- The seat against which a compressor's intake valve closes upward. It must come out from above, so that the valve can be serviced.
- Datum: the intake flange's face, z up. An air filter is bolted flat onto this face, so nothing may stand above it.
- The housing's mouth can be machined to 100 mm, and to 104 at its rim. Below z = -13 it widens into a chamber of 114 mm.
- The valve has a 45 degree cone with an O-ring in it. Fully open, the cone is 94 mm across at z = -66. It should close after rising 35 mm.
- Intake flow is 4.9 m³/min of outside air, often damp.
- After a stop, backflow at up to 15 bar may push valve and ring upward over the full 100 mm.
- Quantity: 3,000 a year.

Back pressure pushes the ring out of the housing with 1.5 x 7,854 = 12 kN, so I screw it in with M100 x 1.5. About 8.5 mm of thread carries. Even if only half of that thread's cylinder takes the shear, it sees 12,000 / (π x 98.5 x 8.5 x 0.5) = 9 MPa.

A lip of 104 x 2 stops the ring at a fixed depth and lies flush under the air filter. From there the ring reaches down to z = -31, where the valve's 94 mm cone arrives after 35 mm. The seat is a 45 degree chamfer from 94 to 82 mm, wide enough for the O-ring.

Through the 82 mm bore the air moves at 0.082 / 0.00528 = 15.5 m/s. The bore's upper edge is flared.

It is turned from aluminium, with seat and thread in one holding so that they run true, and anodised against the damp. Two 4 mm holes in the top take a pin spanner and leave nothing standing up.

The part in FreeCAD (millimetres):

```python
"""Seat ring."""

import FreeCAD as App
import Part
from FreeCAD import Vector

M100F = (100, 1.5)
DRILL_POINT = 0.3  # of its diameter
RELIEF = (2.3, 2.5)
INTAKE_Z = 330
INTAKE_D = M100F[0]
CHAMBER_ROOF = 317
POPPET_D = 96
POPPET_Z = 223
POPPET_STROKE = 35
POPPET_SHOULDER = 40
SEAT_RING_D, SEAT_RING_BORE, SEAT_RING_LIP, SEAT_RING_FLARE = 104, 82, 2, 2  # the valve's upper seat, screwed in against 12 kN of back pressure
SEAT_RING_PINS = (91, 4, 3)  # for a pin spanner: circle, diameter, depth
SEAT_RING_H = INTAKE_Z - POPPET_Z - POPPET_SHOULDER - POPPET_STROKE - 1
SEAT_RING_BAND, SEAT_RING_SKIRT, SEAT_D = INTAKE_Z - CHAMBER_ROOF + 2, 97.5, POPPET_D - 2


def turned(*points):
    """The body of a half section, given as (diameter, z)."""
    outline = [Vector(d / 2, 0, z) for d, z in points]
    face = Part.Face(Part.makePolygon(outline + outline[:1]))
    return face.revolve(Vector(0, 0, 0), Vector(0, 0, 1), 360)


def pin_holes(circle, d, deep, z):
    hole = turned((0, 0), (d, 0), (d, -deep), (0, -deep - DRILL_POINT * d))  # a drill leaves its point
    return [hole.translated(Vector(way * circle / 2, 0, z)) for way in (1, -1)]


foot = -SEAT_RING_H
ring = turned(
    (SEAT_RING_BORE + SEAT_RING_FLARE, 0),
    (SEAT_RING_D, 0),
    (SEAT_RING_D, -SEAT_RING_LIP),
    (INTAKE_D - RELIEF[0], -SEAT_RING_LIP),
    (INTAKE_D - RELIEF[0], -SEAT_RING_LIP - RELIEF[1]),
    (INTAKE_D, -SEAT_RING_LIP - RELIEF[1]),
    (INTAKE_D, -SEAT_RING_BAND + (INTAKE_D - SEAT_RING_SKIRT) / 2),
    (SEAT_RING_SKIRT, -SEAT_RING_BAND),
    (SEAT_RING_SKIRT, foot),
    (SEAT_D, foot),
    (SEAT_RING_BORE, foot + (SEAT_D - SEAT_RING_BORE) / 2),  # the seat
    (SEAT_RING_BORE, -SEAT_RING_FLARE),
)
for hole in pin_holes(*SEAT_RING_PINS, 0):
    ring = ring.cut(hole)

result = ring
Part.show(result)
```
